A drill gripper's right finger rides on this slider, one in each of 1,500 grippers a year. Sideways counts from the gripper's middle with the jaws shut, heights from the head's underside. The guide is 10 mm deep and 12 mm high less 0.025 mm of coating, starts at height 12, and ends at 21 mm; an opposite slider fills it left of the middle. A lever end 4 mm across pushes from below at 11.3 mm, reaching up to height 15.35, and moves the slider out 3.4 mm. The finger is a plate 2.8 mm thick, centred in the guide's depth, with a tongue 6.4 mm high from height 17.4 that starts at 3.8 mm and leaves by the side; it has 3.03 mm holes at 6.8 and 16.6 mm for 3.01 mm dowels and a 3.4 mm hole between, all at height 20.6. Closing puts 50 N on its tip, at height 57.

The tip's force acts far above the guide, so length matters most. The slider starts 0.2 mm from the middle and is 20 mm long, nearly all that the guide offers. The lever pushes at height 13, so the couple is 50 x 44 = 2,200 Nmm, or about 115 N at each end of the slider. At 9.94 by 11.94 mm it has 0.035 mm of play.

A rebate, open to the back, the top and the outer end, takes the finger's tongue, so the finger is laid in from behind. It leaves 3.6 mm of steel in front, with two 3 mm dowel seats 9.8 mm apart and an M3 thread between them. The finger's moment, 50 x 36.5 = 1,830 Nmm, puts about 190 N on each dowel.

The lever's notch is 4.1 mm wide and 3.6 mm deep, with 0.25 mm left above the lever. The slider is milled from 16MnCr5, case hardened for the lever and the guide, then ground on its four running faces and in the dowel seats.

The part in CadQuery (millimetres):

```python
"""Right slider. In the head's coordinates; the finger's rebate is open to the back."""

import cadquery as cq

SCREW = 3  # M3, holds the finger
EDGE = 0.3
ROOT_R = 0.5  # inside corners of hardened pieces
GRIP_STROKE = 4.2
WAY_W, WAY_H, WAY_Z, WAY_PLAY = 10, 12, 12, 0.06  # the sliders' guide; anodising leaves 0.035 of its play
PIVOT_X = 13
ARM_IN, ARM_OUT = 9, 7.2  # the lever's arms, to its drive and to the slider
BALL_R = 2
BALL_PLAY = 0.1
SLIDER_X, SLIDER_L, SLIDER_EDGE = 0.2, 20, 0.4  # on a shank, a slider still bears inside the guide's mouth
SLIDER_NOTCH_DEPTH, REBATE_R = 3.6, 2
TONGUE_X = 3.8
TONGUE_Z = 17.4
TONGUE_H = 6.4
TONGUE_ROOM = 0.5
FINGER_SCREW_X = 11.7
FINGER_DOWEL_PITCH = 9.8
FINGER_DOWEL_SEAT_D = 3  # ground H6 in the hardened slider: the dowel's oversize is its press fit
FINGER_T = 2.8
FORK_W = 2 * BALL_R + BALL_PLAY  # width of the slider's notch
LEVERAGE = ARM_IN / ARM_OUT
JAW_STROKE = GRIP_STROKE / LEVERAGE
NOTCH_X = PIVOT_X - JAW_STROKE / 2
SLIDER_W, SLIDER_H = WAY_W - WAY_PLAY, WAY_H - WAY_PLAY
SLIDER_Z = WAY_Z + WAY_PLAY / 2
REBATE_X, REBATE_Z = TONGUE_X - TONGUE_ROOM, TONGUE_Z - TONGUE_ROOM
FINGER_SCREW_AT = (FINGER_SCREW_X, TONGUE_Z + TONGUE_H / 2)
FINGER_DOWELS = [(FINGER_SCREW_X + s * FINGER_DOWEL_PITCH / 2, FINGER_SCREW_AT[1]) for s in (-1, 1)]

slider = (
    cq.Workplane("XY", origin=(SLIDER_X, 0, SLIDER_Z))
    .box(SLIDER_L, SLIDER_W, SLIDER_H, centered=(False, True, False))
    .edges("|Z")
    .chamfer(SLIDER_EDGE)
    .faces("<Z or >Z")
    .edges()
    .chamfer(SLIDER_EDGE)
)

notch = (
    cq.Workplane("XZ", origin=(NOTCH_X, 0, WAY_Z))
    .rect(FORK_W, 2 * SLIDER_NOTCH_DEPTH)
    .extrude(WAY_W, both=True)
    .edges("|Y")
    .fillet(ROOT_R)
)
notch_mouth = (
    cq.Workplane("XZ", origin=(NOTCH_X, 0, SLIDER_Z))
    .polyline([
        (-FORK_W / 2 - EDGE, 0),
        (FORK_W / 2 + EDGE, 0),
        (FORK_W / 2, EDGE),
        (-FORK_W / 2, EDGE),
    ])
    .close()
    .extrude(WAY_W, both=True)
)

rebate = (
    cq.Workplane("XZ", origin=(REBATE_X, -FINGER_T / 2, REBATE_Z))
    .rect(SLIDER_L, WAY_H, centered=False)
    .extrude(-WAY_W)
    .edges("|Y")
    .fillet(REBATE_R)
    .faces("<Y")
    .edges()
    .fillet(ROOT_R)
)

screw_hole = (
    cq.Workplane("XZ")
    .pushPoints([FINGER_SCREW_AT])
    .circle(SCREW / 2)
    .extrude(WAY_W, both=True)
)
dowel_holes = (
    cq.Workplane("XZ")
    .pushPoints(FINGER_DOWELS)
    .circle(FINGER_DOWEL_SEAT_D / 2)
    .extrude(WAY_W, both=True)
)

result = slider.cut(notch).cut(notch_mouth).cut(rebate).cut(screw_hole).cut(dowel_holes)
```
